- Houses the fan in a robot vacuum cleaner's bin, carries its motor and supports the bin's release button.
- Datum: fan axis at the rear face of a flat bulkhead, which closes the fan's front but for a 20 mm inlet on the axis; distances in mm, rearward and up.
- Bin floor 24.3 below the axis, cover 26.2 above.
- Impeller: 42 across, from 0.6 to 8.5 back, 15,000 rpm.
- Motor: 27.7 across, 32.6 long, 8 mm boss, two M2.5 holes 16 apart; its shaft reaches 11.5 ahead of its face and must end 1.5 behind the bulkhead.
- Button, centred 33 back: its foot is 24.2 up and must stop after 3.6 of travel. Two legs, 30.9 apart inside, need guiding. Its spring, 7 across, needs a seat 16.7 up.
- Thumb force: 30 N.
- 50,000 a year.

The height sets the housing. A wall circle of 46.6 mm inside, shifted 1.2 mm off the fan's axis, leaves a gap that grows from 1.1 to 3.5 mm round the impeller. It opens into an outlet 18 mm high. With 1.6 mm walls it clears the bin's floor by 0.3 mm and the cover by 0.4 mm.

The back plate lies 11 to 13 mm behind the bulkhead, which puts the motor's face and shaft where they belong. Three bosses take screws through the bulkhead.

A bridge reaches back over the motor. It seats the spring between two ribs, and its side cheeks guide the button's legs. The cheeks' tops end the stroke. A thumb's 30 N acts 20 mm from the plate; two cheeks about 14.5 mm high see only 3 to 4 MPa.

All of this comes out of one ABS mould without a slide.

The model, in build123d:

```python
"""Scroll. Its origin is on the fan's axis at the bulkhead's rear face, with y up and z rearward.

BIN_TOP, SHELF, BUTTON_LEG_END and FAN_Z are heights above the ground; BULKHEAD_Y and BUTTON_Y are
measured forward from the robot's middle.
"""

import math
from build123d import *

THIN = 2
DRAFT = 0.6
SIDES = (1, -1)
BIN_TOP = 65
BULKHEAD_Y = -103
BUTTON_Y = -136
BUTTON_TRAVEL = 3.6
SHELF = 55.5
BUTTON_LEG = 15.45
BUTTON_LEG_END = 43.5
FAN_Z = 38.8
SCROLL_DEPTH = 11
SCROLL_SCREWS = [(-24, 12), (-21, -15), (23, -9.5)]
MOTOR_365 = (27.7, 32.6, 2.3, 16, 8)
PILOT = {2: 1.5, 2.2: 1.75, 2.6: 2.05, 2.9: 2.3}


def polar(r, angle, about=(0, 0)):
    return about[0] + r * math.cos(math.radians(angle)), about[1] + r * math.sin(math.radians(angle))


def lean(height):
    return height * math.tan(math.radians(DRAFT))


def disc(r, *spots):
    with BuildSketch() as s:
        with Locations(*(spots or [(0, 0)])):
            Circle(r)
    return s.sketch


def blend(sketch, r, *corners):
    """Rounds the corners that lie nearest to these spots."""
    face = sketch.face()
    return Sketch([face.fillet_2d(r, [face.vertices().sort_by_distance((*c, 0))[0] for c in corners])])


def poly(*points):
    """A polygon; a third number rounds that corner."""
    face = Face(Wire.make_polygon([p[:2] for p in points]))
    sketch = Sketch([face if face.normal_at().Z > 0 else Face(Wire.make_polygon([p[:2] for p in points[::-1]]))])
    for p in points:
        if len(p) > 2 and p[2]:
            sketch = blend(sketch, p[2], p[:2])
    return sketch


def rect(x0, x1, y0, y1, r=0):
    return poly((x0, y0, r), (x1, y0, r), (x1, y1, r), (x0, y1, r))


def mirrored(sketch):
    """The sketch with its twin on the left side."""
    return sketch + Rot(0, 180, 0) * Sketch([-f for f in sketch.faces()])


def prism(sketch, z0, z1, draft=DRAFT):
    """The sketch extruded from z0 to z1, narrowing toward z1 by the draft."""
    solids = []
    for face in sketch.faces():
        solid = Solid.extrude(Pos(0, 0, z0) * face, (0, 0, z1 - z0))
        if draft:
            walls = [f for f in solid.faces() if abs(f.normal_at().Z) < 0.01]
            solid = solid.draft(walls, Plane((0, 0, z0), z_dir=(0, 0, z1 - z0)), draft)
        solids.append(solid)
    return solids[0] if len(solids) == 1 else Part(solids)


def turned(*profile):
    """A profile (r, z) revolved about z."""
    return Solid.revolve((Plane.XZ * poly(*profile)).face(), 360, Axis.Z)


def pad(sketch, z0, z1, draft=DRAFT, on=Plane.XY):
    add(on * prism(sketch, z0, z1, draft))


def pocket(sketch, z0, z1, draft=DRAFT, on=Plane.XY):
    add(on * prism(sketch, z0, z1, draft), mode=Mode.SUBTRACT)


def cut(*solids):
    add(list(solids), mode=Mode.SUBTRACT)


def holes(d, spots, z0, z1, on=Plane.XY):
    pocket(disc(d / 2, *spots), z0, z1, 0, on)


def seat(d, spots, mouth, floor, lead=0.3, draft=False):
    """Bores with a lead-in chamfer at the mouth."""
    way = math.copysign(1, floor - mouth)
    bore = turned((0, mouth), (d / 2 + lead, mouth), (d / 2, mouth + way * lead), (d / 2 - draft * lean(abs(floor - mouth)), floor), (0, floor))
    cut(*[Pos(*spot) * bore for spot in spots])


def pilots(screw, spots, mouth, floor):
    """Holes for thread-forming screws."""
    seat(PILOT[screw] + 0.05, spots, mouth, floor, 0.2, True)


def motor_holes(motor, at, turn, z0, z1):
    holes(motor[4] + 0.1, [at], z0, z1)
    holes(2.7, [polar(s * motor[3] / 2, turn, at) for s in SIDES], z0, z1)


centre, top = (-0.8, 0.9), SCROLL_DEPTH + THIN
outer, inner = disc(24.9, centre) + rect(0, 31, 4.4, 25.7), disc(23.3, centre) + rect(0, 32, 6, 24.1)
shelf, stop = SHELF - FAN_Z, BIN_TOP - THIN - BUTTON_TRAVEL - FAN_Z
with BuildPart() as p:
    pad(outer + disc(2.4, *SCROLL_SCREWS), SCROLL_DEPTH, top, 0)
    pad(outer - inner + disc(2.4, *SCROLL_SCREWS), SCROLL_DEPTH, 0)
    pilots(2.2, SCROLL_SCREWS, 0, SCROLL_DEPTH)
    motor_holes(MOTOR_365, (0, 0), 0, SCROLL_DEPTH, top)
    # A bridge over the motor seats the button's spring; its cheeks guide the button's legs and end its stroke
    foot = BUTTON_LEG_END + 1.5 - FAN_Z
    cheeks = mirrored(poly((13.2, foot), (BUTTON_LEG + 0.15, foot), (BUTTON_LEG - 0.05, stop + 0.15), (11.8, stop + 0.15), (11.8, shelf - 3)))
    channel = mirrored(rect(3.8, 5.8, shelf, stop - 0.5))
    pad(cheeks + channel + rect(-12.5, 12.5, shelf - 2, shelf + 0.2), top, BULKHEAD_Y - BUTTON_Y + 6)

result = p.part
```
